- Covers the electronics box on top of a field robot. The boards' lights must be readable with it shut, and it must come off without tools.
- Datum: the robot's middle; x to its left, y to its rear.
- It lies on the front wall (outer face at y -263), the left wall (outer face at x 198) and a cross wall (y 237 to 241).
- On the right, a flap closes up to x -198. Its edge is 1 mm lower, and it must open with the lid on.
- Behind y 241 a fixed rim of 4 mm lies at the same level.
- Two posts with M4 studs stand at (-101, -250) and (70, 178).
- A cable connector sits in the lid at (-152, 198): body 25.6 x 15.6, two M3 screws 40 apart along x.
- Dust, sun, dew. One a year.

Readable lights call for a clear sheet. Polycarbonate is tougher, but its edges char under the laser; acrylic comes off clean, so the lid is laser-cut from it. At 4 mm it matches the rim behind, and the top is level but for a rib along the right edge. With the rib it weighs 0.99 kg.

The sheet is 396 mm wide, flush with the walls' outer faces, and also covers the flap's edge, nominally 1 mm above it. At the rear it ends at 240.5. That leaves 0.5 mm to the rim, and 3.5 mm of the cross wall to lie on.

The rib keeps the lid clear of the flap. The lid lies on three sides only, and the middle of a plain right edge, free over 500 mm, would sag some 1.5 mm under its own weight (E 3 GPa), and more as it creeps in the sun. So it would come to rest on the flap, and drag on it when it opens. The rib is an acrylic strip 4 mm thick, 20 mm high and 490 mm long, glued upright on top along that edge. With half the lid's weight on it, the edge sags 0.3 mm; the flap's edge rises another 0.3 mm as it swings out, which leaves 0.4 mm for creep. The rib adds 0.05 kg. Sheet and strip are annealed before gluing, because cement crazes laser-cut edges.

Two 4.5 mm holes go over the studs, where wing nuts hold the lid by hand. The connector gets a 26 x 16 mm cut-out, 0.2 mm clear on each side, and two 3.4 mm holes. Small holes are drilled after cutting. The outer corners have a 2 mm radius.

The model, in CadQuery:

```python
"""Box lid."""

import cadquery as cq

BOTH = (1, -1)
CLEAR = {2.5: 2.9, 3: 3.4, 4: 4.5, 5: 5.5, 6: 6.6}
PANE = 4
BOX_HALF = 198
BOX_FRONT = -263
BOX_SPLIT = 237
BOX_TOP = 414
WALL_TOP = BOX_TOP - PANE
LID_POSTS, LOOM_AT, LOOM_SCREW = [(-101, -250), (70, 178)], (-152, 198), 20
RIB_Y, RIB_H = (-256, 234), 20  # a strip glued on top keeps the free edge off the flap

top = cq.Workplane("XY", origin=(0, 0, BOX_TOP))

lid = (
    cq.Workplane("XY", origin=(0, BOX_FRONT, WALL_TOP))
    .box(2 * BOX_HALF, BOX_SPLIT + PANE - 0.5 - BOX_FRONT, PANE, centered=(True, False, False))
    .edges("|Z")
    .fillet(2)
    .copyWorkplane(top)
    .pushPoints([LOOM_AT])
    .rect(26, 16)
    .cutBlind(-PANE)
)

rib = cq.Workplane("XY", origin=(-BOX_HALF, RIB_Y[0], BOX_TOP)).box(
    PANE, RIB_Y[1] - RIB_Y[0], RIB_H, centered=False
)

result = (
    lid.union(rib)
    .copyWorkplane(top)
    .pushPoints(LID_POSTS)
    .hole(CLEAR[4], PANE)
    .copyWorkplane(top)
    .pushPoints([(LOOM_AT[0] + s * LOOM_SCREW, LOOM_AT[1]) for s in BOTH])
    .hole(CLEAR[3], PANE)
)
```
